400 a year are needed of this fixed friction member for a two-disc holding brake, two in each brake. It must pass torque to the rim without play, yet move along the axis when the piston presses.

Measured from the brake's axis:
- The piston and discs press on a band from radius 58 to 66 mm; the discs end at 66.5 mm.
- The rim is clamped from radius 84.5 mm outward, inside a Ø190 bore, by twelve M4 screws on Ø178, the first at 15°.
- Two 4 mm dowels on the same circle, at 90° and 240°.
- The discs' hub turns inside, out to Ø71.
- The outer plate moves 0.6 mm along the axis, the inner one 0.3 mm.
- The inner plate is rubbed on both faces and takes 200 N m.
- The pack is short: keep each plate under 0.7 mm.
- Oiled steel on steel, no coolant.

A sliding spline would have play, so the plate itself bends: an inner friction band hangs from a clamped rim on twelve spokes. Spring steel strip, 0.5 thick, is cut by laser.

- Twelve spokes, 10 wide, cross the gap from radius 67 to 84.5, a free length of 17.5.
- Moving 0.6 bends each one to 3 × 206,000 × 0.5 × 0.6 / 17.5² = 605 MPa. Hardened strip bears that; mild steel would stay bent.
- Torque loads a spoke edgewise with 200 / 0.076 / 12 = 220 N, or about 230 MPa.
- The windows' corners are rounded to 2.5, as cracks would start there.
- The band runs from radius 57.5 to 67, so it covers the whole pressed width.
- One dowel has a round hole. The other has a slot pointing to the first, so both fit despite small errors in spacing.

The model, in CadQuery:

```python
"""Rotary brake plate."""

import math
import cadquery as cq

CLEARANCE = {4: 4.5}
BREAK = 0.5

FOIL_T = 0.5
FOIL_FIT = 0.1
FOIL_SLOT_L = 4.7
SPOKES, SPOKE_CORNER = 12, 2.5
RIM_DOWEL = (4, 16)
RIM_DOWEL_ANGLES = (90, 240)

# Band and rim are pairs of radii
BAND = (58, 66)
RIM = (84.5, 94)
SPOKE = 10

# The circle of cylinder screws: size, pitch circle, count and first angle
BOLT_M, BOLT_PCD, BOLT_COUNT, BOLT_START = 4, 178, 12, 15


def polar(r, angle):
    return (r * math.cos(math.radians(angle)), r * math.sin(math.radians(angle)))


def spoke_window(radii, spoke, angle):
    """The window before the spoke at the given angle, symmetrical about the x axis."""
    inner, outer = [angle - math.degrees(math.asin(spoke / 2 / r)) for r in radii]
    return (
        cq.Workplane("XY")
        .moveTo(*polar(radii[0], -inner))
        .lineTo(*polar(radii[1], -outer))
        .threePointArc((radii[1], 0), polar(radii[1], outer))
        .lineTo(*polar(radii[0], inner))
        .threePointArc((radii[0], 0), polar(radii[0], -inner))
        .close()
        .extrude(FOIL_T)
        .edges("|Z")
        .fillet(SPOKE_CORNER)
    )


def make_brake_plate():
    """A laser-cut ring with its screw and dowel holes; windows between two radii leave spokes, the first in line with a screw."""
    plate = cq.Workplane("XY").circle(RIM[1]).circle(BAND[0] - BREAK).extrude(FOIL_T)

    window = spoke_window((BAND[1] + 1, RIM[0]), SPOKE, BOLT_START)
    for k in range(SPOKES):
        plate = plate.cut(window.rotate((0, 0, 0), (0, 0, 1), 360 * k / SPOKES))

    # the last dowel stands in a slot that points to what centres the ring: the first dowel
    first, last = [polar(BOLT_PCD / 2, angle) for angle in RIM_DOWEL_ANGLES]
    along = math.degrees(math.atan2(last[1] - first[1], last[0] - first[0]))
    dowel_d = RIM_DOWEL[0] + FOIL_FIT

    return (
        plate
        .faces(">Z").workplane(origin=(0, 0, FOIL_T))
        .polarArray(BOLT_PCD / 2, BOLT_START, 360, BOLT_COUNT)
        .hole(CLEARANCE[BOLT_M])
        .faces(">Z").workplane(origin=(0, 0, FOIL_T))
        .pushPoints([first])
        .hole(dowel_d)
        .faces(">Z").workplane(origin=(0, 0, FOIL_T))
        .pushPoints([last])
        .slot2D(FOIL_SLOT_L, dowel_d, along)
        .cutThruAll()
    )


result = make_brake_plate()
```
